Please draw the washer that holds a pinion on a servo motor's shaft, in the waist drive of a robot. The shaft is 22 across with an M6 thread, 18 deep, in its end. The pinion is keyed and sits against a shoulder at the far side. Its end face stands 1 mm proud of the shaft's end, and is flat from 23 across out to the tooth roots at 43, but for the keyway, which runs out through it, 6 wide and up to 13.8 from the axis. The socket-head screw is an M6 x 16 with a 10 mm head.

The teeth are straight, so they give no end thrust; the key takes the torque. The mating gear's teeth come to 22 mm from the shaft's axis, level with the pinion's end. Everything runs in grease. Quantity: 1,500 a year.

The washer must press on the pinion and never on the shaft, and the 1 mm step sees to that as long as the washer stays flat. An outside of 30 gives it a ring about 3.3 wide to bear on, from the pinion's bore chamfer out to its own. Only the keyway breaks into this ring, and leaves 1 mm of it there, or 0.7 at the keyway's corners. It also stays well inside the tooth roots at 43 and 7 clear of the mating gear.

The hole is 6.6 for the M6 screw. At 3 thick, the washer leaves 12 of the 16 mm screw in the shaft's thread, after the 1 mm gap.

Tighten the screw to 4 N m only, with thread locker. That pulls with about 3.3 kN, which is plenty without end thrust. Full torque, 10 N m for a class 8.8 screw and 17 for a 12.9, pulls with 8 to 14 kN, and from about 8 kN the washer dishes for good into the 23 opening, toward the shaft.

It is C45 bar, turned, drilled and parted off in one go. The outer edges have 0.2 chamfers on both sides, so it can go on either way round. Oil is enough protection in a greased gear room.

The part in CadQuery (millimetres):

```python
"""End washer."""

import cadquery as cq

CLEAR = {3: 3.4, 4: 4.5, 5: 5.5, 6: 6.6, 8: 9, 10: 11, 12: 13.5, 16: 18}  # ISO 273
END_SCREW = {8: 3, 14: 5, 19: 6, 22: 6}  # thread in the end of a shaft
END_WASHERS = {22: ("End washer", 30, 3), 14: ("Roll end washer", 20, 3), 8: ("Wrist end washer", 12, 1.5)}  # by shaft: name, outside, thickness

shaft = 22
_, outside, t = END_WASHERS[shaft]
bore = CLEAR[END_SCREW[shaft]]

result = (
    cq.Workplane("XY")
    .circle(outside / 2)
    .extrude(t)
    .edges("%CIRCLE")
    .chamfer(0.2)
    .faces(">Z")
    .workplane()
    .hole(bore)
)
```
